Inside a robot's first arm, the cable harness comes up through the hollow shoulder joint and turns along the arm. It needs a fixed tie point there, because it twists below that point as the arm turns 165° each way.

Datum: the shoulder axis, x along the arm, z up from the machined seat. The seat has two M5 threads at x 47.5, y ±11 mm. A shaft seal 62 mm across surrounds the axis and must stay uncovered. The bundle is 35 mm wide and 36 mm high. Tie it about 210 mm from the axis, with its underside at least 45 mm above the seat. The tie is 3.6 mm wide with a 5 mm head. The arm's cast floor rises to 33 mm at x 220.

The harness pulls with up to 10 N. Make 400 a year.

The tie point is far from the threads and well above them, so the part is a bent strip: a foot, an upright and a long shelf. It is laser cut from 2 mm DC01 steel, bent twice and zinc plated.

The foot starts 40 mm from the axis, 9 mm clear of the seal, and has two 5.5 mm holes. The shelf's top is 50 mm above the seat, and its end is at x 220. That leaves 15 mm between the shelf and the rising floor, enough for the tie's head. Two 5 mm holes at x 212, 24 mm apart, take the tie.

The strip is 36 mm wide, about as wide as the bundle. At the foot's bend, 10 N × 157 mm over a section modulus of 24 mm³ gives 65 MPa, which mild steel bears.

CAD program (CadQuery, mm):

```python
"""J1 harness tongue."""

import cadquery as cq


def both_sides(points):
    return [(x, side * y) for x, y in points for side in (1, -1)]


TONGUE = dict(t=2, r=2, w=36, screw=7.5, screw_y=11, tie=8, tie_y=12)
J1 = dict(foot=40, back=58, end=220, h=50)
STRAP_HOLE = 5        # holes for the cable ties
CLEAR = {3: 3.4, 4: 4.5, 5: 5.5, 6: 6.6, 8: 9, 10: 11}

t, r, w = TONGUE["t"], TONGUE["r"], TONGUE["w"]
foot, back, end, h = J1["foot"], J1["back"], J1["end"], J1["h"]
front, rear = back + t / 2, back - t / 2

tongue_screws = both_sides([(foot + TONGUE["screw"], TONGUE["screw_y"])])
tongue_ties = both_sides([(end - TONGUE["tie"], TONGUE["tie_y"])])


def corner(x, z):
    return cq.selectors.NearestToPointSelector((x, 0, z))


# bent strip of thickness t with inside radius r
tongue = (
    cq.Workplane("XZ")
    .polyline([
        (foot, 0), (front, 0), (front, h - t), (end, h - t),
        (end, h), (rear, h), (rear, t), (foot, t),
    ])
    .close()
    .extrude(w / 2, both=True)
    .edges(corner(rear, t) + corner(front, h - t))
    .fillet(r)
    .edges(corner(front, 0) + corner(rear, h))
    .fillet(r + t)
)

screw_holes = cq.Workplane("XY").pushPoints(tongue_screws).circle(CLEAR[5] / 2).extrude(t)
tie_holes = (
    cq.Workplane("XY", origin=(0, 0, h - t))
    .pushPoints(tongue_ties)
    .circle(STRAP_HOLE / 2)
    .extrude(t)
)

result = tongue.cut(screw_holes).cut(tie_holes)
```
